- Carries one finger of a robotic hand on the palm frame. 4,000 a year, indoors.
- Datum: knuckle axis. X runs out along the finger, Y to the palm side, Z along the axis.
- Finger: turns 77° on a 2.02 mm pin at the datum; its cheeks stand 6.6 mm apart. The pin runs in two bronze bushes, 2.82 mm outside and 1.85 mm long, one on each side of the coupling link.
- Coupling link: 2.5 mm thick, at Z 0, on a fixed pin 2.02 × 6.3 mm, 5 mm from the datum at 128° from X towards Y.
- Frame: a bay 13.8 mm wide with its floor at Y 4; the frame's end face is at X −8.7. M2.5 × 6 screws come through a 3 mm floor at X −13.4 and −18.6.
- Drive: its nose, 8.8 mm wide, reaches Y 0.5 behind X −14.5; its 5 mm rod runs at Y −6.3.
- Loads with the finger open: 280 N outwards at the knuckle and 103 N inwards at the link pin; half as much again if the drive stalls. Fully bent and stalled, the link pin takes 226 N, mostly towards the back.

Two pivots close together carry opposite loads, so their spacing and alignment matter most. I mill the bracket from 7075-T6 and ream both pivots in one set-up.

The knuckle end is 6.4 mm wide, which leaves 0.1 mm to each cheek. A 2.7 mm slot takes the coupling link and leaves two ears of 1.85 mm, the length of the bushes. Round the 2.8 mm seats the eye has a 2.7 mm radius, so 1.3 mm of wall remains. At stall, 420 N on 4 × 1.3 × 1.85 = 9.6 mm² is 44 MPa, far below what the alloy bears.

The foot is 13.7 mm wide and fits the bay closely, so the frame sets its angle. A 16 mm head rests on the frame's end face and takes pushes towards the wrist. An arch in the foot, with its floor at Y 1, clears the drive's nose by 0.5 mm and leaves 3 mm of thread for each screw.

The part in FreeCAD (millimetres):

```python
"""Knuckle bracket."""

import math
import FreeCAD as App
import Part
from FreeCAD import Vector

PIN = 2
BUSH_SEAT = 2.8
BAY_W = 13.8
COUPLER_ROOT = (5, 128)
SLOT = 2.7
FORK_W = 6.4
EYE_R = 2.1
HUB_R = 2.7
BRACKET_HEAD, BRACKET_HEAD_W, BRACKET_Y, BRACKET_SLOT_END = (-8.7, -7.2), 16, (-3, 6.8), -5.6
BRACKET_FOOT, BRACKET_FOOT_Y, BRACKET_SCREWS = -21.5, (1, 4), (-13.4, -18.6)


def polar(radius, angle, about=(0, 0)):
    return about[0] + radius * math.cos(math.radians(angle)), about[1] + radius * math.sin(math.radians(angle))


def lobes(*circles):
    """The face inside a band laid anticlockwise round circles (x, y, r); a negative r is a hollow, 0 a corner."""
    lines, edges = [], []
    for (x0, y0, r0), (x1, y1, r1) in zip(circles, circles[1:] + circles[:1]):
        out = math.degrees(math.atan2(y1 - y0, x1 - x0) - math.acos((r0 - r1) / math.hypot(x1 - x0, y1 - y0)))
        lines.append((Vector(*polar(r0, out, (x0, y0))), Vector(*polar(r1, out, (x1, y1))), out))
    for (x, y, r), before, after in zip(circles, lines[-1:] + lines, lines):
        if r:
            turn = (after[2] - before[2]) % 360 - (360 if r < 0 else 0)
            middle = Vector(*polar(r, before[2] + turn / 2, (x, y)))
            edges.append(Part.Arc(before[1], middle, after[0]).toShape())
        edges.append(Part.LineSegment(after[0], after[1]).toShape())
    return Part.Face(Part.Wire(edges))


def block(x0, x1, y0, y1, width):
    """A box between x0, x1 and y0, y1, with its width centred on z = 0."""
    return Part.makeBox(x1 - x0, y1 - y0, width, Vector(x0, y0, -width / 2))


(under, top), (back, front) = BRACKET_HEAD, BRACKET_Y
fork = lobes((0, 0, HUB_R), (*polar(*COUPLER_ROOT), EYE_R), (top, front, 0), (top, back, 0))
fork.translate(Vector(0, 0, -FORK_W / 2))
bracket = fork.extrude(Vector(0, 0, FORK_W))
bracket = bracket.cut(block(BRACKET_SLOT_END, 10, -10, 10, SLOT))
head = block(under, top, back, front, BRACKET_HEAD_W)
foot = block(BRACKET_FOOT, under, back, BRACKET_FOOT_Y[1], BAY_W - 0.1)
bracket = bracket.fuse(head).fuse(foot).removeSplitter()

arch = block(BRACKET_FOOT - 10, under - 0.6, BRACKET_FOOT_Y[0] - 10, BRACKET_FOOT_Y[0], 2 * 5.4)  # room for the actuator's nose
arch = arch.makeFillet(3.5, [e for e in arch.Edges if e.BoundBox.YLength > 9])
bracket = bracket.cut(arch)

bracket = bracket.cut(Part.makeCylinder(BUSH_SEAT / 2, 20, Vector(0, 0, -10)))
bracket = bracket.cut(Part.makeCylinder(PIN / 2, 20, Vector(*polar(*COUPLER_ROOT), -10)))
for x in BRACKET_SCREWS:
    bracket = bracket.cut(Part.makeCylinder(2.5 / 2, 20, Vector(x, -10, 0), Vector(0, 1, 0)))

result = bracket.removeSplitter()
Part.show(result)
```
